- Bearing for a gripper jaw's shaft; two jaws, two bushes each, 3,200 a year.
- It sits in an aluminium plate 7.85 mm thick. The hole is 6 mm H7, with a counterbore on the inner side, 7.3 mm wide and 0.7 mm deep.
- Shaft: hardened and ground, 4.98 mm, swinging 90° in about 0.1 s, with 400 N across it at the end of each closing: 330 N from the link that drives the jaw and 70 N from the finger's grip.
- The jaw is 12 mm wide and runs between two such plates, whose inner faces are 12.3 mm apart. It must not rub on the plates and should have about 0.1 mm of float.
- Nothing may stand out of the plate's outer face.
- Greased once, at assembly.

A slow swing under grease suits a plain bearing, and phosphor bronze runs well on a hard shaft. The bush is turned complete from bar.

The wall is only 0.5 mm, since the hole is 6 mm and the shaft 5 mm. The jaw's two bushes share the 400 N. Over the bore's 7.5 mm of bearing length, 200 N gives 200 / (5 × 7.5) = 5.3 MPa.

The outside is 6.025 mm, held to 0.006 mm either way, so that it stays tight in the plate. Pressing closes so thin a wall a little; the bore is therefore sized with a mandrel afterwards.

A flange 7.2 mm wide and 0.8 mm thick stops the pressing. It stands 0.1 mm out of its counterbore and takes the jaw's thrust: 12.3 − 0.2 − 12 leaves the 0.1 mm of float. The sleeve is 7.05 mm long and ends 0.1 mm under the outer face.

CAD program (CadQuery, mm):

```python
"""Pivot bush. Origin: the face of the flange that seats in the cheek, the aluminium plate."""

import cadquery as cq

EDGE = 0.3  # broken edges and lead-ins
MOUTH = 0.2
BUSH_PRESS = 0.025
BODY_D = 28
TONGUE_W = 12.3
CHEEK_T = (BODY_D - TONGUE_W) / 2
BUSH_D = 6
FLANGE_D, FLANGE_T = 7.2, 0.8  # stops the bush and takes the jaw's thrust
FLANGE_SEAT_DEPTH = FLANGE_T - 0.1
BUSH_L = CHEEK_T - FLANGE_SEAT_DEPTH - 0.1  # from the flange to just under the cheek's face
SHAFT_D = 5

flange = cq.Workplane("XY").circle(FLANGE_D / 2).extrude(-FLANGE_T)

bush = (
    cq.Workplane("XY")
    .circle((BUSH_D + BUSH_PRESS) / 2)
    .extrude(BUSH_L)
    .faces(">Z")
    .edges()
    .chamfer(MOUTH)
    .union(flange)
    .faces("<Z")
    .workplane()
    .hole(SHAFT_D)
    .faces("<Z")
    .edges(cq.selectors.RadiusNthSelector(0))
    .chamfer(EDGE)
)

result = bush
```
